A spring-loaded plunger slides in a bore in the side of an indexing head. Design the cap that closes this bore, backs up the spring and stops the plunger. All depths are from the flat face around the bore's mouth.
- The mouth is threaded M27 × 1.5. The face is 38 mm across.
- The plunger's guide sleeve ends 16.5 mm deep.
- The plunger is 17.995 mm in diameter and fits its sleeve almost airtight. Its outer end is 9 mm deep when home and 1 mm deep when latched back. It must be stopped at 0.2 mm, so that the latch can always engage.
- A hand lever draws the plunger back through a rack and pinion. The lever's end is 70 mm from the pinion's axis, and the pinion's pitch radius is 8.5 mm.
- The spring is 9 mm outside and pushes with up to 113 N. Its outer end must stand 2 mm outside the face.
- Coolant and chips fall on the head. The bore points 45 degrees downward when the spindle is level.
- The cap comes off for service with a common tool.
- Make 600 a year.

Two depths matter here, the plunger's stop and the spring's seat, and both are turned in one piece with the shoulder that rests on the face. An 18.2 mm hole ends 0.2 mm inside the face and stops the plunger. A 9.5 mm hole goes on to 2 mm outside it and holds the end of the spring.

The largest load comes from the lever, not from the spring. If a hand pulls the lever's end with 100 N, the plunger is drawn with 100 N × 70 / 8.5 = 824 N, and the spring and the stop pass this on to the cap. Over the 227 mm² of section at the thread relief that is less than 4 N/mm², so free-cutting steel, turned from bar and blackened, is enough. The threaded part is 16 mm long and stays 0.5 mm clear of the sleeve. At its thread relief the wall is still 3.3 mm.

The plunger works like a piston and moves 254 mm² × 8.8 mm = 2.2 cm³ of air. A 2 mm vent through the head lets this pass, so that the trapped air does not slow the plunger. With the spindle level the vent points downward, and coolant drains away from it. The 31 mm head has a slot 3 mm wide for a screwdriver or a flat bar.

The part in CadQuery (millimetres):

```python
"""Plunger cover."""

import cadquery as cq

EDGE = 1

PLUNGER_BOSS = (38, 160)
PLUNGER_D, PLUNGER_L, STROKE = 18, 78, 8
TIP_R = 73
CAP_THREAD = (27, 1.5)
CAP_L = 16
CAP_HEAD = (31, 8)
CAP_SLOT = (3, 2.5)
CAP_VENT = 2
DRAWN, SPRING_HOLE, SPRING_R = TIP_R + STROKE, 9.5, (122, 162)
OVERDRAW = 0.8  # the plunger can be drawn so far past its latch before it meets the cover
CAP_HOLES = [(PLUNGER_D + 0.2, DRAWN + OVERDRAW + PLUNGER_L - PLUNGER_BOSS[1]), (SPRING_HOLE, SPRING_R[1] - PLUNGER_BOSS[1])]

# The groove in which a thread ends at the shoulder
RELIEF_D, RELIEF_L = round(CAP_THREAD[0] - 1.4 * CAP_THREAD[1], 1), 2 * CAP_THREAD[1]

thread_r, relief_r, head_r = CAP_THREAD[0] / 2, RELIEF_D / 2, CAP_HEAD[0] / 2
top = CAP_HEAD[1]

result = (
    cq.Workplane("XZ")
    .polyline([
        (0, -CAP_L),
        (thread_r - EDGE, -CAP_L),
        (thread_r, -CAP_L + EDGE),
        (thread_r, -RELIEF_L),
        (relief_r, -RELIEF_L),
        (relief_r, 0),
        (head_r - EDGE, 0),
        (head_r, EDGE),
        (head_r, top - EDGE),
        (head_r - EDGE, top),
        (0, top),
    ])
    .close()
    .revolve(360, (0, 0, 0), (0, 1, 0))
)

for d, z in CAP_HOLES:
    result = result.cut(cq.Workplane("XY", origin=(0, 0, -CAP_L)).circle(d / 2).extrude(z + CAP_L))
result = result.cut(cq.Workplane("XY").circle(CAP_VENT / 2).extrude(top))
result = result.cut(cq.Workplane("XY", origin=(0, 0, top)).box(40, CAP_SLOT[0], 2 * CAP_SLOT[1]))
```
